Cables in a transformer's wiring compartment have to be tied down to plain sheet-metal walls, roof, floor and door without piercing them, since the case is hose-tight. Each of the six tie points, 1800 a year, holds either one 10 mm² earth wire or a bundle of three 2 AWG supply cables, under 5 N of weight, with a cable tie that fits through a 5 mm hole. Those on the side wall are in place before the terminal boards are lowered past them, and the boards' ends come within 12 of that wall.

A tie needs something to loop round, and here that must be added to the sheet and not cut into it. The bridge is a small channel of 2 mm 316, laser cut, folded twice and welded on by the ends of its legs.

It is 8 high, so the boards pass with 4 to spare. Under its back is an opening 20 wide and 6 high, through which the tie is threaded. The cable lies lengthwise on the back, 24 long, and the legs keep the tie from wandering along it. The back is 10 wide, so the tie's loop stays short.

The load is trifling, and the sheet's thickness serves the weld more than strength. The bends give the back rounded ends, and the piece is tumbled after folding, so that no edge cuts wire or tie.

CAD program (build123d, mm):

```python
"""Tie bridge. Stands on its legs; the wire lies along its back, and the tie passes under it."""

from build123d import *

SHEET = 2
BEND_R = 2
BRIDGE_L, BRIDGE_W, BRIDGE_H = 24, 10, 8  # low enough for the terminal boards to pass


def folded(points, t=SHEET, r=BEND_R):
    """The section of a sheet t thick, bent at radius r, whose middle runs through points."""
    with BuildSketch() as section:
        with BuildLine():
            FilletPolyline(*points, radius=r + t / 2)
        trace(line_width=t)
    return section.sketch


leg, back = (BRIDGE_L - SHEET) / 2, BRIDGE_H - SHEET / 2
with BuildPart() as bridge:
    extrude(Plane.XZ * folded([(-leg, 0), (-leg, back), (leg, back), (leg, 0)]), BRIDGE_W / 2, both=True)

result = bridge.part
```
